Under each side rail of the rover runs a piece that ties three things together: the rail above, an equipment tub hung below, and an electronics tray that rests beside the rail. Origin at the rover's middle, x along the rail, y outward.

The rail's underside covers y = 165 to 195, with its slot at y = 180. Corner plates 3.42 mm thick occupy the rail beyond x = ±213, and the tub's rim must lie flat under plates and sill alike. The rim is held by M5 screws at x = ±60 and ±170, and cable clips by M4 screws at x = ±200, all into the slot.

The tray lies level with the rail's underside. Its edge is at y = 158, and its M4 screws are at x = ±120, y = 150, driven from above with no access below. Tray and contents weigh about 2.5 kg; allow three times that over bumps, shared by two sides. Four a year.

A flat strip does all of this. It is laser-cut from 3.42 mm 5052 aluminium, the thickness of the corner plates, so the tub's rim meets one level face. 5052 resists corrosion well, so it stays bare.

The strip is 55 mm wide, from the rail's outer face to y = 140. The tray therefore rests on 18 mm of it. Nobody can hold a nut below the tray, so I press self-clinching M4 nuts into 5.4 mm holes at the tray's screws.

Each side carries about 37 N over bumps, at the tray's screws. The rail lies above the strip and can't hold it up at the rail's edge, so the lever runs to the screws in the slot, 30 mm away. That is 1.1 N·m, and even if only 25 mm of the strip's length resists it, the stress is 23 MPa, far below the alloy's yield.

The other holes are plain clearance: 5.5 mm for the tub's screws and 4.5 mm for the clips. The strip is 425.4 mm long, which leaves 0.3 mm to each corner plate. Its corners are rounded to 2 mm and its edges broken.

The part in FreeCAD (millimetres):

```python
"""Side sill."""

import FreeCAD as App
import Part
from FreeCAD import Vector

PLATE = 3.42
CLEAR = {3: 3.4, 4: 4.5, 5: 5.5, 6: 6.6}  # clearance holes
CLINCH_D = {4: 5.4, 5: 6.4}  # holes for self-clinching nuts
FRAME_X, FRAME_Y = 345, 195  # half length, half width
RAIL_W = 30
SLOT_Y = FRAME_Y - RAIL_W / 2
GUSSET = 132  # corner plates reach so far along each rail
GUSSET_X = FRAME_X - GUSSET
SEAM = 0.3  # gap to each corner plate
SILL_W = 55  # strips under the rails
TUB_SCREWS_X = (60, 170)
TRAY_SCREW = (120, 150)
INLINE_X = 200


def holes(places, diameter, depth):
    """Plain holes that run against each place's z."""
    return [Part.makeCylinder(diameter / 2, depth, Vector(*p), Vector(0, 0, -1)) for p in places]


def on(points, z):
    return [(x, y, z) for x, y in points]


SILL_SCREWS = [(a * x, SLOT_Y) for a in (1, -1) for x in TUB_SCREWS_X]
SILL_NUTS = [(a * TRAY_SCREW[0], TRAY_SCREW[1]) for a in (1, -1)]

sill = Part.makeBox(
    2 * (GUSSET_X - SEAM), SILL_W, PLATE, Vector(-(GUSSET_X - SEAM), FRAME_Y - SILL_W, 0)
)
sill = sill.makeFillet(2, [e for e in sill.Edges if e.BoundBox.ZLength > PLATE / 2])
sill = sill.cut(
    holes(on(SILL_SCREWS, PLATE), CLEAR[5], PLATE)
    + holes([(a * INLINE_X, SLOT_Y, PLATE) for a in (1, -1)], CLEAR[4], PLATE)
    + holes(on(SILL_NUTS, PLATE), CLINCH_D[4], PLATE)  # the tray's nuts
)

result = sill
Part.show(result)
```
